For a linear axis, 800 a year, a clamp has to grip the end of an HTD 5M belt against a flat holder and pass on up to 703 N. The belt is 20 mm wide, with a 1.7 mm back and teeth 2.06 mm high and 3.05 mm wide at 5 mm pitch. Measured down from the holder's flat face, a beam top passes at 1 mm and has a trough 24 mm wide with its floor at 7 mm, in which the clamp travels. The holder is 34 mm long over the belt and 40.6 mm wide. It has a notch at each side, 5 mm deep, 18 mm long from its inner end and open outside y = ±10 mm, with its closed corner rounded to 2.2 mm, and with M3 screws coming down at y = ±15 mm, 9 mm from that end. The belt pulls toward the notches' closed ends.

Friction alone shouldn't hold 703 N, so six pockets at 5 mm pitch take the belt's teeth, about 117 N each. They are 3.2 mm wide and 2.2 mm deep in a plate 30 x 22.8 x 4.4 mm, which runs in the trough with 0.6 mm at each side and 1 mm below. The teeth's ends are square, and would foul plain pocket corners rounded to 1.1 mm by about 0.26 mm. Longer pockets would cut under the ears, so a 1.5 mm cutter widens each pocket to 4 mm at its ends instead. A tooth pulled against the pocket's flank then clears the corners by 0.1 mm, and still bears on 17.6 of its 20 mm. The cutter has to reach 8.8 mm down beside the ears, and leaves 0.5 mm of wall at the plate's ends.

The screws can't go through the belt, so two ears rise past its edges and spread out above the beam, 0.6 mm clear of it. They seat on the notches' roofs. That fixes the gap for the belt's back at 1.6 mm, a squeeze of 0.1 mm however hard the screws are tightened. The ears' ends bear on the notches' walls and pass on the pull.

Between belt and trough each ear's root can be only 1.2 mm wide. Over 18 mm of length, less the rounding at the ears' ends, the pair shears at 703 / 41 = 17 MPa, but the belt's squeeze bends it too, so I mill the clamp from 7075-T6.

The part in CadQuery (millimetres):

```python
"""Belt clamp. A toothed plate under the belt; two ears reach up past the belt's edges to the holder.

The origin is the middle of the plate's underside, 6 mm below the holder's flat face and 15 mm from the holder's inner end.
Z points up to the holder, and the belt pulls toward +X.
"""

import cadquery as cq

BELT_W = 20
BELT_PITCH = 5
CHANNEL_Z = 42
HOLDER_L = 30
HOLDER_W = 40.6
HOLDER_T = 8
HOLDER_Z = CHANNEL_Z - HOLDER_T  # the holder's flat face; like CHANNEL_Z and CLAMP_Z, a height above the beam's underside
CLAMP_Z, CLAMP_W, CLAMP_T = 28, 22.8, 4.4
CLAMP_TEETH, CLAMP_GROOVE_W, CLAMP_GROOVE_DEPTH, CLAMP_GROOVE_R = 6, 3.2, 2.2, 0.75
CLAMP_GROOVE_END_W = 4  # each groove is wider at its ends, to clear the square corners of the belt's teeth
NOTCH_H = 5
EAR_L, EAR_SPAN, EAR_GAP, EAR_Z, EAR_R, EAR_SCREW_Y = 18, 38, BELT_W + 0.4, 5.6, 2.5, 15
EAR_X, EAR_END = (EAR_L - HOLDER_L) / 2, EAR_L - HOLDER_L / 2  # the belt pulls the ears' ends against the notches' walls
EAR_TOP = HOLDER_Z + NOTCH_H - CLAMP_Z  # the ears seat on the holder with the belt's back squeezed by 0.1
CLAMP_GROOVE_XS = [(k - (CLAMP_TEETH - 1) / 2) * BELT_PITCH for k in range(CLAMP_TEETH)]
ON_BASE = (True, True, False)

ears = (
    cq.Workplane("XY", origin=(0, 0, CLAMP_T))
    .pushPoints([(EAR_X, side * (EAR_SPAN + EAR_GAP) / 4) for side in (-1, 1)])
    .rect(EAR_L, (EAR_SPAN - EAR_GAP) / 2)
    .extrude(EAR_TOP - CLAMP_T)
    .edges("|Z")
    .edges(cq.selectors.BoxSelector((EAR_END - 1, -EAR_GAP / 2 - 1, 0), (EAR_END + 1, EAR_GAP / 2 + 1, EAR_TOP)))
    .fillet(EAR_R)
)
below_ears = (
    cq.Workplane("XY")
    .pushPoints([(0, side * (CLAMP_W + HOLDER_W) / 2) for side in (-1, 1)])
    .box(HOLDER_L, HOLDER_W, EAR_Z, centered=ON_BASE)
)
screw_holes = (
    cq.Workplane("XY")
    .pushPoints([(EAR_X, side * EAR_SCREW_Y) for side in (-1, 1)])
    .circle(3 / 2)
    .extrude(EAR_TOP + 1)
)
grooves = (
    cq.Workplane("XY", origin=(0, 0, CLAMP_T))
    .pushPoints([(x, 0) for x in CLAMP_GROOVE_XS])
    .rect(CLAMP_GROOVE_W, EAR_GAP - 2 * CLAMP_GROOVE_R)
    .extrude(-CLAMP_GROOVE_DEPTH)
)
groove_ends = (
    cq.Workplane("XY", origin=(0, 0, CLAMP_T))
    .pushPoints([(x, side * (EAR_GAP / 2 - CLAMP_GROOVE_R)) for x in CLAMP_GROOVE_XS for side in (-1, 1)])
    .slot2D(CLAMP_GROOVE_END_W, 2 * CLAMP_GROOVE_R)
    .extrude(-CLAMP_GROOVE_DEPTH)
)

result = (
    cq.Workplane("XY")
    .box(HOLDER_L, CLAMP_W, CLAMP_T, centered=ON_BASE)
    .union(ears)
    .cut(below_ears)
    .cut(screw_holes)
    .cut(grooves.union(groove_ends))
)
```
